This board finishes the top of a tall hall unit and helps to anchor it to the wall. Positions are from the centreline and rear edge.

1. It lies on a crown moulding 33 mm high, whose upper edge is 1,042 mm wide and 136 mm forward.
2. 4 mm screws rise through the moulding and stand 12 mm out of it: at 64, 256 and 448 mm either side, 101 mm forward; and at 486 mm either side, 30 and 62 mm forward.
3. A strap to the wall lies flat on top. Its 4.8 mm screw is on the centreline, 101 mm forward, goes 42 mm into the wood, and is pulled rearward with 270 N.
4. Front and ends are in view; hands may reach them when the unit is moved.
5. The hall can be damp.

One goes on each of 20,000 units a year.

The moulding carries the board along its front and ends, so 15 mm MDF is stiff enough. At 1,050 × 140 mm it oversails the moulding by 4 mm, which gives a shadow line and hides small errors in the mitres. The upper edge is eased to 1.5 mm along the front and ends; the rear stays square.

Ten 3 mm pilots in the underside meet the moulding's screws. They are 12.5 mm deep, so 2.5 mm of board remains above them.

The one hole right through is the strap's 3.5 mm pilot. Its screw carries on some 27 mm into the moulding. Because the strap lies flat, the pull is sideways: even if this board took all 270 N, that is 270 / (4.8 × 15) = 3.8 MPa. Sawing, boring, rounding and varnish complete it.

The model, in CadQuery:

```python
"""Top, face up. The origin is the board's own middle, 70 mm forward of its rear edge; +y points to the rear."""

import cadquery as cq

BOARD, SLAB, EASE = 18, 15, 1.5  # uprights and rails; seat, floor and top; radius of an eased edge
WIDTH, UPPER_DEPTH = 990, 110
OVERHANG = 30
COVE_H = 33
SIDE_X = (WIDTH - BOARD) / 2
SIDE_DEPTH = UPPER_DEPTH - BOARD
FRAME_Y = -SIDE_DEPTH - BOARD / 2
GRID = 32
TIP_ROOM = 0.5
PILOT = 3
LONG = 45
STRAP_PILOT = 3.5
HANDS = LEFT, RIGHT = -1, 1


def around(middle, *steps):
    return [middle + way * step for step in steps for way in (-1, 1)]


TOP_Y = -(UPPER_DEPTH + OVERHANG) / 2
POST_CAM_Y = -SIDE_DEPTH / 2
EYE_AT = (0, FRAME_Y)
COVE_SCREWS_X = around(0, 2 * GRID, 8 * GRID, 14 * GRID)
LONG_SCREWS = [(x, FRAME_Y) for x in COVE_SCREWS_X] + [
    (h * SIDE_X, y) for h in HANDS for y in around(POST_CAM_Y, GRID / 2)
]

slab = (
    cq.Workplane("XY")
    .box(WIDTH + 2 * OVERHANG, UPPER_DEPTH + OVERHANG, SLAB)
    .faces(">Z")
    .edges("not >Y")
    .fillet(EASE)
)

# the underside, with y measured from the back of the top
underside = cq.Workplane("XY", origin=(0, -TOP_Y, -SLAB / 2))
pilots = underside.pushPoints(LONG_SCREWS).circle(PILOT / 2).extrude(LONG - COVE_H + TIP_ROOM)
eye = underside.pushPoints([EYE_AT]).circle(STRAP_PILOT / 2).extrude(SLAB)

result = slab.cut(pilots).cut(eye)
```
